We need the short shaft that joins the crank of a hose reel to its drum, 30,000 a year. Measure forwards from the end face of the drum's steel axle. Behind that face the axle has a 22 mm H7 seat, 32 mm deep, which must pass on 23.4 Nm by interference alone. In front, a plastic bearing with a 22 mm bore reaches from 5 to 33 mm. The crank's hub, also bored 22 mm, covers 42 to 67 mm, and a 6 mm shoulder screw crosses it at 54.5 mm. The hand pushes with 120 N sideways, 130 mm out. The shaft gets wet and must run smoothly in the plastic.

The shaft is turned from free-cutting steel bar and zinc plated against rust. Its journal is 21.8 mm across, which leaves 0.2 mm in the bearing before plating, and 65 mm long, so it stops 2 mm short of the hub's front end.

The plug behind it is 22.06 mm across and 30 mm long, a press fit in the 22 mm seat, with a tapered lead-in to start it straight. There is no shoulder between plug and journal, so the press tool sets the depth.

A 6.05 mm reamed hole at 54.5 mm takes the shoulder screw closely, which keeps the crank's backlash small. The hand's push bends the shaft most at the bearing's front edge: 120 N x 97 mm is 11.6 Nm, about 11 MPa.

The model, in OpenSCAD:

```openscad
// Stub shaft. Z = 0 is the end face of the drum's axle; Z points backwards,
// into the axle, so the journal lies at negative Z.

$fn = 96;

HOOP_X = -275;
STUB_PLUG_D = 22.06;
PLUG_L = 30;
JOURNAL_D = 21.8;
BLOCK_L = 26;
DRAG_T = 2;
END_FLOAT = 3;
ARM_X = -324;
CRANK_HUB_L = 25;
STUB_SHORT = 2;
FITTED_HOLE = 6.05;
EDGE = 1;
PIPE_X = HOOP_X + BLOCK_L / 2 + END_FLOAT + DRAG_T;
STUB_L = PIPE_X - ARM_X - STUB_SHORT;
STUB_HOLE = ARM_X + CRANK_HUB_L / 2 - PIPE_X;

r = JOURNAL_D / 2;
plug = STUB_PLUG_D / 2;

module stub() {
    rotate_extrude()
        polygon([
            [0, -STUB_L],
            [r - EDGE, -STUB_L],
            [r, EDGE - STUB_L],
            [r, 0],
            [plug, 0],
            [plug, PLUG_L - 2 * EDGE],
            [plug - EDGE / 2, PLUG_L],
            [0, PLUG_L]
        ]);
}

module cross_hole() {
    translate([0, 0, STUB_HOLE])
        rotate([0, 90, 0])
            cylinder(d = FITTED_HOLE, h = 2 * JOURNAL_D, center = true);
}

difference() {
    stub();
    cross_hole();
}
```
